The removable nose shell of a small helicopter stands well clear of the frame, and needs a firm point to screw to on each side. One piece a side makes 80 a year.

Datum is the frame plate's outer face. The plate is 3 mm thick with a 4.5 mm hole, and an M4 × 10 screw comes through it from inside. The shell's rubber grommet rests its inner face 129 mm out from the datum, square to the plate. An M4 × 12 screw from outside passes washer and grommet, and has 5.7 mm left. The grommet is 9.6 mm across and has a metal sleeve of 5.2 mm in its middle, which must land on solid metal.

The load is a share of the shell's weight and shake, about 10 N across the end. The nose comes off often for service.

A plain round post spans the gap: 129 mm of 10 mm aluminium bar, faced and threaded on a lathe. The diameter comes from the grommet. At 10 mm the end face, 9 mm across inside its chamfer, backs nearly all of its 9.6 mm flange, and leaves a ring of metal round the M4 thread for the sleeve to clamp on.

Both ends have the same M4 thread, 10 mm deep, so the post can go in either way round. The inner screw uses 7 mm of it and the outer one 5.7, so neither bottoms. The edges are chamfered by 0.5 mm.

Strength is no issue. Ten newtons at the end give 1.3 N m at the frame, or 13 MPa on the bar's 98 mm³. A thinner post would carry the load too, but would not support the grommet.

CAD program (CadQuery, mm):

```python
"""Upper post."""

import cadquery as cq

POST_LENGTHS = (129, 127.7, 52.7)

PITCH = {2: 0.4, 3: 0.5, 4: 0.7, 5: 0.8, 6: 1, 8: 1.25, 10: 1.5, 24: 3}


def tap(body, d, face, depth=10):
    """A blind thread, with its core hole three pitches deeper."""
    core = round(d - PITCH[d] + 0.01, 1)
    return body.faces(face).workplane().cboreHole(core, d, depth, depth + 3 * PITCH[d])


length = POST_LENGTHS[0]

post = cq.Workplane("XY").circle(10 / 2).extrude(length).faces("<Z or >Z").chamfer(0.5)
post = tap(post, 4, "<Z")
post = tap(post, 4, ">Z")

result = post
```
